Along each side of a delivery robot's welded steel frame, a rail ties the tops of two uprights together and supports the top cover. Measured from the rail's middle and top face, the uprights are 30 mm square, centred at ±265 mm and 20 mm down; cross rails with level tops butt against its ends at ±295 mm, and each brings 350 N down at ±310 mm from the load deck. Two M4 button-head screws, with heads 7.6 mm across, lie on its centre line well below it at -33 and +213 mm and must be driven with the frame finished; 400 rails are needed a year, for dry indoor use.

The rail has to fill the 20 mm between uprights and cover, so I take stock 30 × 20 × 2 mm tube in S235, which is as wide as the uprights and welds to them all round. It is sawn to 590 mm to fit between the cross rails.

Two 12 mm holes go through both walls, over the screws below. A screw with its 7.6 mm head passes through them, and so does the driver.

The holes are also the weakest sections. The load acts 45 mm beyond the upright, so the bending moment is 350 × 45 = 15.8 N m. With a section modulus of about 660 mm³ left at a hole, that gives 24 MPa, a tenth of the steel's yield point. A thicker wall would only add mass.

CAD program (CadQuery, mm):

```python
"""Top rail."""

import cadquery as cq

TUBE = 30
TUBE_WALL = 2
TUBE_R = 3
TOP_TUBE_H = 20
RAIL_Y = 157
MOUNT_X = 310
TOP_RAIL_L = 2 * MOUNT_X - TUBE
DRIVER_HOLE_D = 12  # through the top tubes, over each screw that lies under them
SHELF_X = 90
SHELF_SCREWS = [(x, y) for x in (-123, 123) for y in (-RAIL_Y, RAIL_Y)]


def box_tube(length, height=TUBE, radius=TUBE_R):
    """Square or rectangular tube along X, about its middle."""
    outer = cq.Workplane("XY").box(length, TUBE, height).edges("|X").fillet(radius)
    inner = (
        cq.Workplane("XY")
        .box(length, TUBE - 2 * TUBE_WALL, height - 2 * TUBE_WALL)
        .edges("|X")
        .fillet(radius - TUBE_WALL)
    )
    return outer.cut(inner)


TOP_RAIL_DRILLING = [(SHELF_X + x, 0) for x, y in SHELF_SCREWS if y > 0]

result = (
    box_tube(TOP_RAIL_L, TOP_TUBE_H)
    .faces(">Z")
    .workplane(origin=(0, 0, 0))
    .pushPoints(TOP_RAIL_DRILLING)
    .hole(DRIVER_HOLE_D)
)
```
